A camera boom hinges between two upright cheeks of a welded aluminium pedestal. This is the cheek on the actuator's side. Positions are forward and up from the hinge axis.

- Hinge: a flanged bush, 16 mm bore and 18 outside, 5 mm long behind its flange. Load up to 1,400 N.
- Foot plate: its top is 391 mm below the hinge, and it runs from 37 to 163 mm forward.
- Actuator foot: a 10 mm pin at 105 forward, 362 down. This cheek takes about 330 N of its load.
- Levelling link: an M8 shoulder screw at 53 forward, 53 down. Load below 50 N.
- The other cheek stands 52.6 mm away, face to face. Together they resist 85 Nm of sideways roll.
- Webs: two 3 mm sheets welded between the cheeks, along their rear and front edges. The rear one runs from 74 forward, 389 down to 60 back, 74 down, and on to 44 back, 14 down; the front one from 114 forward, 339 down to 14 forward, 102 down.
- Forward moment on the pair: 50 Nm.
- Outdoors, 20 a year.

All the interfaces lie in one plane, so the cheek is a flat plate: 6 mm 5052, laser-cut and welded to the foot. The hinge and actuator bores are reamed in line with the other cheek's after welding, because welding moves them.

Six millimetres house the 5 mm bush. The hinge load presses on it with 1,400 / (16 x 5) = 18 MPa, which a polymer bush carries.

The column leans back from the foot to the hinge and is about 73 mm wide at mid-height. There the two cheeks share 50 Nm at 50,000 / (2 x 6 x 73² / 6) = 5 MPa. At the foot it is 63 mm wide. Roll gives 85 / 0.0586 = 1,450 N up one cheek and down the other, or 4 MPa. At such stresses, and with the webs to keep it from buckling, the plate needs no ribs.

An ear in front of the hinge carries the link's screw, so the link needs no bracket of its own.

The model, in build123d:

```python
"""Inner cheek."""

import math
from functools import cache
from build123d import *

def polar(r, angle, centre=(0, 0)):
    return centre[0] + r * math.cos(math.radians(angle)), centre[1] + r * math.sin(math.radians(angle))


CONSOLE_Z = 333
CONSOLE_T = 10
HINGE = (590, 742)
BUSH_D = 18
CHEEK_T = 6
FOOT_T = 8
FOOT_Z = CONSOLE_Z + CONSOLE_T + FOOT_T
REAR_WEB = [(664, FOOT_Z + 2), (530, 668), (546, 728)]
LINK_OFFSET = polar(75, -45)
LINK_AT = (HINGE[0] + LINK_OFFSET[0], HINGE[1] + LINK_OFFSET[1])
ACTUATOR_AT = (695, 380)


def outline(points):
    """A face through (x, y) or (x, y, corner radius)."""
    corners = []
    for a, p, b in zip(points[-1:] + points[:-1], points, points[1:] + points[:1]):
        at = Vector(p[:2])
        if len(p) < 3 or not p[2]:
            corners.append([at])
            continue
        u, v = (Vector(a[:2]) - at).normalized(), (Vector(b[:2]) - at).normalized()
        half = math.acos(u.dot(v)) / 2
        leg = p[2] / math.tan(half)
        corners.append([at + u * leg, at + (u + v).normalized() * (p[2] / math.sin(half) - p[2]), at + v * leg])
    edges = [Edge.make_three_point_arc(*c) for c in corners if len(c) > 1]
    edges += [Edge.make_line(c[-1], d[0]) for c, d in zip(corners, corners[1:] + corners[:1]) if (c[-1] - d[0]).length > 1e-6]
    face = Face(Wire(edges))
    return face if face.normal_at().Z > 0 else -face


def holes(points, d, plane=Plane.XY, depth=None):
    """Holes square to a plane: through all, or to a depth under it."""
    with Locations(*[plane.location * Pos(*p) for p in points]):
        if depth:
            Cylinder(d / 2, depth, align=(Align.CENTER, Align.CENTER, Align.MAX), mode=Mode.SUBTRACT)
        else:
            Cylinder(d / 2, 3000, mode=Mode.SUBTRACT)


CHEEK_BACK = [(HINGE[0] + 4, HINGE[1] + 30, 24), (548, 756, 20), (REAR_WEB[1][0] - 6, REAR_WEB[1][1], 20), (REAR_WEB[0][0] - 5, FOOT_Z), (722, FOOT_Z), (716, FOOT_Z + 50, 30), (606, 662, 20)]


@cache
def make_inner_cheek():
    """Its ear carries the levelling link. Drawn flat, x forward and y up from the robot's datum: the hinge axis is at (590, 742), and z = 0 is the face toward the other cheek."""
    y, z = LINK_AT
    with BuildPart() as part:
        extrude(outline([*CHEEK_BACK, (y + 22, z - 4, 14), (621, 738, 20), (621, 756, 14)]), CHEEK_T)
        holes([HINGE], BUSH_D)
        holes([ACTUATOR_AT], 10)
        holes([LINK_AT], 8)
    return part.part


result = make_inner_cheek()
```
